A 1.8 kg whip antenna stands on a plastic block at the rear corner of a tracked carrier. The block needs a firm, flat seat on the side of the welded tube frame there.

- The block's face is 124 mm long and 54 mm high.
- Four M8 x 45 screws hold it, on a rectangle 96 x 30 mm about the centre of that face. They pass 36.6 mm of sleeve and washer before they reach this part.
- Behind lies the flat side of a 38.1 mm high steel tube that slopes at 17 degrees. The tube must not be drilled for these screws, and there is no access for nuts.
- The swaying antenna puts up to 30 Nm on the seat, tipping it outward or inward.
- Outdoors, painted with the frame. 100 a year.

With no access behind, the threads have to be in the pad itself. The screws have 45 - 36.6 = 8.4 mm left to engage, so I use 9.53 mm plate. They get a full diameter of thread and stop about 1 mm short of the tube.

Tipping by 30 Nm works across the 30 mm between the screw rows: 1,000 N, shared by two screws. That is light for M8 in steel.

The outline repeats the block's 124 x 54 mm, with 5 mm corners, so the plastic is backed over its whole face even where the sloping tube is not behind it. S235 suits the weld to the frame. The laser cuts the outline and the four holes together, which keeps the pattern true, and the holes are then tapped.

The model, in build123d:

```python
"""Antenna pad."""

from build123d import *

SIDES = (-1, 1)
MEDIUM_PLATE = 9.53
MOUNT_LONG = 124
MOUNT_HIGH = 54
MOUNT_SCREWS = (96, 30)


def corners(long, wide):
    return [(a * long / 2, b * wide / 2) for a in SIDES for b in SIDES]


def discs(diameter, points):
    with BuildSketch() as holes:
        with Locations(*points):
            Circle(diameter / 2)
    return holes.sketch


with BuildPart() as pad:
    with BuildSketch():
        RectangleRounded(MOUNT_LONG, MOUNT_HIGH, 5)
        add(discs(8, corners(*MOUNT_SCREWS)), mode=Mode.SUBTRACT)
    extrude(amount=MEDIUM_PLATE)

result = pad.part
```
